To move a spectrophotometer's screen at least 100 mm to either side, a block must run along a fixed rail while a second rail, carrying the screen, runs along the block. Both rails hang head down from their seats, with a 10 mm wide stem and a 17 mm wide head from 8 to 11 mm below the seat; the second lies parallel, 41 mm up the slope and 11 mm deeper, and their end stops are 178.6 and 149.6 mm apart. PTFE liners wrap each head's edges, 1 mm thick below and beside it and 2 mm above, where M3 set screws press on them 7.5 mm from the rail's middle, at 0 and ±22 mm along; a 5 N push acts 155 mm above the fixed rail, a housing wall leans away at 45° from 9.9 mm down the slope at the fixed seat, and we build 3,000 a year.

Travel comes from the stops less the block's length: (178.6 + 149.6)/2 - 50 = 114 mm each way. So the block is 50 mm long.

It is sawn from a 6063-T6 extrusion, whose die sets both T-slots parallel and at the right step; milling them would take a T-cutter through four undercuts. A hollow under the fixed rail's slot saves metal and keeps the walls more even. The block is hard anodised.

Each slot is 19.2 mm wide, which is the head, two 1 mm liners and 0.1 mm a side. The lips are 3.5 mm thick, seven turns of M3 thread for the twelve set screws that take up play.

The push lifts one lip with 5 × 155/13.5 = 57 N. In the 2.4 mm wall beside the slot, 3.3 mm from the screws' line, that gives 57 × 3.3/(50 × 2.4²/6) = 3.9 MPa.

A 1.5 mm chamfer on the downhill corner keeps about 1 mm from the housing wall.

The part in FreeCAD (millimetres):

```python
"""Slider. x runs along the rails, y down the slope, z from the rails' heads to their seats; the fixed rail's middle is at y = 14, its seat at z = -13."""

import FreeCAD as App
import Part
from FreeCAD import Vector
from math import sin, tan

DECK_T = 13
RAIL_W = 17
RAIL_H = 11
RAIL_HEAD = 3
RAIL_STEM = 10
DECK_RAIL_Y = 14
TILT_Y = -27
SEAT_Z = -24
SLIDER_L = 50
SLIDER_BACK = -42
JAW_HALF = 12
LIP = 3.5
PLAY = 0.3
JAWS = [(DECK_RAIL_Y, -DECK_T), (TILT_Y, SEAT_Z)]  # each rail's middle and seat
LINER_T = 1
GIB_T = 2
SIDE_PLAY = 0.1
GIB_SCREWS = [(x, 7.5) for x in (-22, 0, 22)]
GIB_TOP = RAIL_HEAD - RAIL_H + GIB_T


def holes(spots, d, z0, z1, on):
    """A round hole at each spot, d across, from z0 down to z1."""
    return [Part.makeCylinder(d / 2, z0 - z1, Vector(x, y, z0), Vector(0, 0, -1)).transformed(on.toMatrix())
            for x, y in spots]


def prism(points, start, end, r):
    """A polygon on the YZ plane, its corners rounded to r, extruded along its normal."""
    corners = [Vector(start, y, z) for y, z in points]
    arcs = []
    for i, corner in enumerate(corners):
        to_last = (corners[i - 1] - corner).normalize()
        to_next = (corners[(i + 1) % len(corners)] - corner).normalize()
        half = to_last.getAngle(to_next) / 2
        reach = r / tan(half)
        inward = (to_last + to_next).normalize()
        arcs.append(Part.Arc(corner + to_last * reach,
                             corner + inward * (r / sin(half) - r),
                             corner + to_next * reach).toShape())
    edges = []
    for i, arc in enumerate(arcs):
        last_end = arcs[i - 1].Vertexes[-1].Point
        edges += [Part.LineSegment(last_end, arc.Vertexes[0].Point).toShape(), arc]
    return Part.Face(Part.Wire(edges)).extrude(Vector(end - start, 0, 0))


LINER_PLACES = [App.Placement(Vector(0, y, seat), App.Rotation(Vector(0, 0, 1), turn)) for y, seat in JAWS for turn in (0, 180)]
JAW_STEM, JAW_HEAD, JAW_FLOOR, LIP_TOP = RAIL_STEM / 2 + PLAY, RAIL_W / 2 + SIDE_PLAY + LINER_T, -RAIL_H - LINER_T, GIB_TOP + PLAY + LIP


def slider_profile():
    def jaw(y, seat):  # a T-slot round one rail's head and its liners
        half = [(JAW_STEM, LIP_TOP), (JAW_STEM, LIP_TOP - LIP), (JAW_HEAD, LIP_TOP - LIP), (JAW_HEAD, JAW_FLOOR)]
        return [(y + a, seat + z) for a, z in half] + [(y - a, seat + z) for a, z in half[::-1]]

    lower, upper = (jaw(*place) for place in JAWS)
    low, high, front, step = DECK_RAIL_Y + JAW_HALF, TILT_Y - JAW_HALF, lower[0][1], upper[0][1]
    outline = [(high, step), (high, SLIDER_BACK + 2), (high + 7, SLIDER_BACK), (low - 7, SLIDER_BACK), (low, SLIDER_BACK + 6), (low, front - 1.5), (low - 1.5, front), *lower,
               (DECK_RAIL_Y - JAW_HALF, front), (DECK_RAIL_Y - JAW_HALF, step), *upper]
    piece = prism(outline, -SLIDER_L / 2, SLIDER_L / 2, 0.4)
    hollow = [(TILT_Y + JAW_HALF + 0.5, SLIDER_BACK + 3.5), (low - 8, SLIDER_BACK + 3.5), (low - 3.5, SLIDER_BACK + 7.5), (low - 3.5, step - 3), (TILT_Y + JAW_HALF + 0.5, step - 3)]
    return piece.cut(prism(hollow, -SLIDER_L / 2, SLIDER_L / 2, 1.5))


piece = slider_profile()
for place in LINER_PLACES:
    piece = piece.cut(holes(GIB_SCREWS, 3, LIP_TOP, LIP_TOP - LIP, place))

result = piece
Part.show(result)
```
